- Connects a servo motor's aluminium frame to the earth pole of its power plug.
- Origin: axis of an M2.5 screw, on a bare spot face 8.5 across and 0.2 below the frame's top.
- The screw's head and spring washer are up to 5 across.
- A plastic socket covers it, 4 thick from the frame's top. Its pocket is 5.8 wide, runs from x = -2.9 to 4.2 and is 3.2 high.
- The socket's slot for the contact, 0.8 x 3.0, is centred at x = 3.7, y = 1.0.
- The plug takes a blade 0.6 thick and 2.8 wide. Phase blades stand 4.5 above the socket; earth must make before them and break after them.
- Yearly need: 50,000.

An eye under the screw and a blade at right angles to it make one strip part with a single bend. I blank it from 0.6 mm brass, the thickness the plug wants, bend it and tin it.

The eye is 4.8 across with a 2.7 hole, and lies flat on the bare metal. The blade's inner face is 3.4 mm from the screw's axis, which leaves 0.9 mm beside the head for the screw to go in after the contact. The bend has an inside radius of one thickness.

The slot is off the screw's centre line, so the blade stands to one side, flush with the eye's edge, and the neck between them is as wide as the blade.

The blade is 10.7 mm tall. Less the 0.2 recess and the 4 mm socket, 6.5 stands clear, 2 mm above the phases. Its top corners are cut 0.5 to guide the plug.

The part in CadQuery (millimetres):

```python
"""Earth contact. The origin is under the screw's hole; the blade stands behind it, in line with the eye's edge."""

import cadquery as cq

SOCKET_T = 4
EARTH_H = 6.5
CONTACT_T = 0.6
EARTH_W = 4.8
EARTH_HOLE = 2.7
BLADE_W = 2.8
BLADE_AT = 3.4
BLADE_LEAD = 0.5
SPOT_DEPTH = 0.2
BLADE_H = SPOT_DEPTH + SOCKET_T + EARTH_H

t, neck = CONTACT_T, BLADE_AT - 2 * CONTACT_T
blade = (
    cq.Workplane("XZ", origin=(0, EARTH_W / 2, 0))
    .moveTo(neck, 0)
    .lineTo(BLADE_AT - t, 0)
    .tangentArcPoint((BLADE_AT + t, 2 * t), relative=False)
    .lineTo(BLADE_AT + t, BLADE_H)
    .lineTo(BLADE_AT, BLADE_H)
    .lineTo(BLADE_AT, 2 * t)
    .tangentArcPoint((BLADE_AT - t, t), relative=False)
    .lineTo(neck, t)
    .close()
    .extrude(BLADE_W)
    .faces(">Z")
    .edges("|X")
    .chamfer(BLADE_LEAD)
)
strip = cq.Workplane("XY", origin=(0, EARTH_W / 2 - BLADE_W, 0)).box(neck, BLADE_W, t, centered=False)
hole = cq.Workplane("XY").circle(EARTH_HOLE / 2).extrude(t)

result = cq.Workplane("XY").circle(EARTH_W / 2).extrude(t).union(strip).cut(hole).union(blade)
```
